- Needed: 200,000 a year, one per robot.
- Job: takes the drive from an upright shaft to the wheel axle of a cleaning robot's revolving turret.
- Datum: the lower end of the 2 mm knurled steel shaft, on its axis.
- Crown gear: moulded acetal, 22 teeth, made for a 12-tooth, module 0.5, 20° pinion with a profile shift of 0.3. Its level axis lies 4.1 mm below the datum, and its teeth span 1.3 to 2.5 mm above it.
- The crown's hub, 5 mm across, turns beneath the shaft; its top is 1.6 mm below the datum.
- The turret's roof is 3.65 mm above the datum. When the robot is lifted, the turret hangs on this part, about 0.1 N.
- Torque: 10 mN m running at 310 rpm, 39 mN m stalled for up to 2 s.
- Fitted with a hand press, without a gauge. Greased, some dust.

The crown fixes the teeth: 12 of module 0.5, shifted by 0.3. What remains is how the pinion holds the shaft and how long it is.

The bore is blind, 1.94 wide and 3.4 deep, with a floor of 0.8. The press stops when the shaft meets that floor, so the height comes right by itself, and 0.8 remains above the crown's hub. The upper face ends 0.25 under the turret's roof and carries the turret when the robot is lifted. The teeth run the full 4.2, so no flange is needed.

Acetal runs well on the acetal crown only while it is greased; dry, the two would squeak and wear. Moulding gives the teeth and the closed end in one shot. The gate is in the middle of the closed face.

Running load is 10 / 3 = 3.3 N on a tooth. At stall it is 13 N over the 1.2 that meshes, or roughly 13 / (1.2 × 0.5 × 0.3) = 72 MPa if one tooth takes it all. That is about acetal's yield and has to be tested.

The model, in CadQuery:

```python
"""Turret pinion. The shaft's foot stands at z = 0. The turret hangs on this pinion when the robot is lifted."""

import math
import cadquery as cq

MODULE, PRESSURE, SHIFT, BACKLASH = 0.5, 20, 0.3, 0.08
PINION_TEETH = 12
PRESS_BORE = 1.94
LEAD = 0.3
CAP_T = 0.8  # floor of the blind bore, on which the shaft's end stops
TURRET_PINION_L = 3.4


def polar(r, angle):
    return r * math.cos(math.radians(angle)), r * math.sin(math.radians(angle))


def teeth(plane, count, shift=0):
    """An involute spur gear's outline, with a tooth on +x."""
    pitch = MODULE * count / 2
    base, root, tip = pitch * math.cos(math.radians(PRESSURE)), pitch + MODULE * (shift - 1.25), pitch + MODULE * (shift + 1)
    start = max(base, root + 0.1)
    flank = [(r, tooth_angle(count, shift, r)) for r in (start, (start + tip) / 2, tip)]
    foot, turn = flank[0][1] + math.degrees(0.08 / root), 360 / count
    outline = plane.moveTo(*polar(root, -foot))
    for k in range(count):
        rising, falling = ([polar(r, k * turn + s * a) for r, a in flank] for s in (-1, 1))
        outline = (
            outline.lineTo(*rising[0])
            .threePointArc(rising[1], rising[2])
            .lineTo(*falling[2])
            .threePointArc(falling[1], falling[0])
            .lineTo(*polar(root, k * turn + foot))
        )
        if k < count - 1:
            outline = outline.lineTo(*polar(root, (k + 1) * turn - foot))
    return outline.close()


def tooth_angle(count, shift, r):
    """Half the angle that a tooth spans at radius r."""
    pitch, pressure = MODULE * count / 2, math.radians(PRESSURE)
    here = math.acos(min(pitch * math.cos(pressure) / r, 1))
    thick = MODULE * (math.pi / 2 + 2 * shift * math.tan(pressure)) - BACKLASH / 2
    return math.degrees(thick / 2 / pitch + math.tan(pressure) - pressure - math.tan(here) + here)


pinion = (
    teeth(cq.Workplane("XY", origin=(0, 0, -CAP_T)), PINION_TEETH, SHIFT)
    .extrude(CAP_T + TURRET_PINION_L)
    .faces(">Z")
    .workplane(origin=(0, 0, TURRET_PINION_L))
    .cskHole(PRESS_BORE, PRESS_BORE + 2 * LEAD, 90, depth=TURRET_PINION_L)
)

result = pinion
```
